When the lid of a 48 V battery module is off for a fuse change, the cell links stay live at up to 58.4 V, and this guard keeps hands and dropped tools off them. It rests on six standoffs, 7.1 mm across and tapped M4, which stand at 0 and ±154.5 mm across the case and ±85.75 mm along its depth from the middle of the cell block; the bare links reach 195 mm to the sides and 161 mm to front and rear, and their tops lie 29.5 mm below the standoffs. The plastic holder under them lies 36.5 mm below the standoffs. The bulkhead between the cells and the fuse bay reaches to 2.5 mm below the guard, but only from 98 mm left to 153 mm right of the middle; through the gaps beside it the two end terminals, bare and live, run forward into the bay. The lid's underside is 5.3 mm above the standoffs, its nuts come down 213.9 mm to either side and 169.9 mm to the rear, and the fuse bay, from 174 mm forward, must stay open from above; road shocks reach 25.5 g, and 4,000 covers are needed a year.

The standoffs already hold the guard well above the links, so a flat sheet is enough against what falls from above. At 410 x 330 mm it overlaps them by nearly 10 mm at the sides and 4 mm at front and rear, and stays clear of the lid's nuts and the fuse bay.

Against a reach from the fuse bay a flat sheet alone is not enough. Beside the bulkhead it would leave 33.5 mm open above the links' flat ends, and on the left a bare link begins only 4 mm behind the guard's front edge. Fingers could touch it, and a spanner that bridged it and the plus end terminal would short four cells with no fuse between. On the right a link ends 11 mm inward of the bulkhead's edge, and a spanner could short it to the minus end terminal in the same way. So the guard has a lip folded down at each gap, 1 mm ahead of the front edge. Each lip begins 20 mm inward of the bulkhead's edge, because 6 mm stay open between the two, and runs out to the guard's corner. At 35 mm deep the lips end 1.5 mm above the holder and below the links' tops, so that a push lays them against the holder's ribs and the links, not over them. The end plates of the cell rows stand 0.5 mm higher than the lips' ends and only 0.5 mm outside them, so each lip's outer lower corner is rounded by 4 mm, which leaves 1.7 mm. Above each end terminal the lip is cut back to 25 mm, which leaves 4.5 mm over the terminal's hump, and a 4 mm slot inward of it, open at its foot, lets the sense lead through; both are too narrow for a finger or the shank of the fuse bolts' 13 mm spanner.

Height sets the thickness. Above a 1 mm sheet, 4.3 mm remain under the lid, and a pan head takes 3.1; a 2 mm sheet would leave the heads only 0.2 mm.

The material is clear, flame-retardant polycarbonate, cut with its six holes and the openings of its lips on a steel-rule die. The lips are then folded down hot, because a cold fold would stay under stress and could crack; a round-ended relief frees the inner end of each fold. The holes are 5 mm for M4, which allows 0.5 mm of error each way. Nylon screws at 0.15 N m pull with about 0.15 / (0.2 x 0.004) = 190 N, or 9.5 MPa on the 20 mm² ring of each standoff. They go in dry, because thread lock would crack polycarbonate. In the shock the 0.17 kg guard pulls with 42 N, 7 N a screw.

The model, in CadQuery:

```python
"""Cell cover."""

import cadquery as cq

CELL_T = 50
POLE_SPAN = 120
ROW_CELLS = 8
PAD_GAP = 1.5
CELL_PITCH = CELL_T + PAD_GAP
CELL_XS = [CELL_PITCH * (k - (ROW_CELLS - 1) / 2) for k in range(ROW_CELLS)]
GAP_XS = [x + CELL_PITCH / 2 for x in CELL_XS[:-1]]
ROW_PITCH = POLE_SPAN + CELL_PITCH  # one size of link spans two cells or two rows
STACK_Y = 280
ROW_YS = (STACK_Y - ROW_PITCH / 2, STACK_Y + ROW_PITCH / 2)
GUARD = (410, 330)
GUARD_T = 1
GUARD_R = 6
GUARD_HOLE = 5
GUARD_SCREW_XS = GAP_XS[::3]
GUARD_SPOTS = [(x, y) for y in ROW_YS for x in GUARD_SCREW_XS]
SIDE_X = GUARD[0] / 2
EDGE_Y = -GUARD[1] / 2

# Two lips, folded down just ahead of the front edge, guard the gaps beside the bulkhead
LIP_H = 35
LIP_STARTS = (-78, 133)  # 20 inward of the bulkhead's edges
LIP_R = 4  # keeps the outer corners off the end plates
FOLD_R = 1
FOLD_ROOT_Y = EDGE_Y + 5  # where the folded strips join the flat sheet
RELIEF = (8, 3)  # frees the inner end of each fold; its round end lies 3 behind the front edge
RELIEF_XS = (LIP_STARTS[0] + RELIEF[1] / 2, LIP_STARTS[1] - RELIEF[1] / 2)
OPENING_H = 10
OPENING_R = 2
TERMINAL_XS = (CELL_XS[0] - 2, CELL_XS[-1] - 2)  # middles of the end terminals, which are 30 wide
TERMINAL_OPENING = 34
LEAD_XS = (-159, 150)  # where the sense leads can bend back, clear of the holder's ribs
LEAD_SLOT = 4

# Cut from a lip across the whole front: room for terminals and leads, and all that lies between the two lips
openings = (
    cq.Workplane("XZ")
    .pushPoints([(x, -LIP_H) for x in TERMINAL_XS])
    .rect(TERMINAL_OPENING, 2 * OPENING_H)
    .extrude(GUARD[1])
    .edges("|Y")
    .fillet(OPENING_R)
    .pushPoints([(x, -LIP_H) for x in LEAD_XS])
    .slot2D(2 * OPENING_H, LEAD_SLOT, 90)
    .extrude(GUARD[1])
    .pushPoints([(sum(RELIEF_XS) / 2, 0)])
    .rect(RELIEF_XS[1] - RELIEF_XS[0], 4 * LIP_H)
    .extrude(GUARD[1])
)

lips = (
    cq.Workplane("YZ", origin=(-SIDE_X, 0, 0))
    .polyline([
        (FOLD_ROOT_Y, 0),
        (FOLD_ROOT_Y, GUARD_T),
        (EDGE_Y - GUARD_T, GUARD_T),
        (EDGE_Y - GUARD_T, -LIP_H),
        (EDGE_Y, -LIP_H),
        (EDGE_Y, 0),
    ])
    .close()
    .extrude(GUARD[0])
    .edges("<Y and >Z")
    .fillet(FOLD_R + GUARD_T)
    .edges(cq.selectors.NearestToPointSelector((0, EDGE_Y, 0)))
    .fillet(FOLD_R)
    .edges("|Y and <Z")
    .fillet(LIP_R)
    .cut(openings)
)

result = (
    cq.Workplane("XY")
    .polyline([
        (-SIDE_X, FOLD_ROOT_Y),
        (RELIEF_XS[0], FOLD_ROOT_Y),
        (RELIEF_XS[0], EDGE_Y),
        (RELIEF_XS[1], EDGE_Y),
        (RELIEF_XS[1], FOLD_ROOT_Y),
        (SIDE_X, FOLD_ROOT_Y),
        (SIDE_X, -EDGE_Y),
        (-SIDE_X, -EDGE_Y),
    ])
    .close()
    .extrude(GUARD_T)
    .edges("|Z and >Y")
    .fillet(GUARD_R)
    .union(lips)
    .faces(">Z")
    .workplane(origin=(0, 0, GUARD_T))
    .pushPoints([(x, y - STACK_Y) for x, y in GUARD_SPOTS])
    .hole(GUARD_HOLE)
    .pushPoints([(x, EDGE_Y - GUARD_T) for x in RELIEF_XS])
    .slot2D(*RELIEF, 90)
    .cutBlind(-2 * LIP_H)
)
```
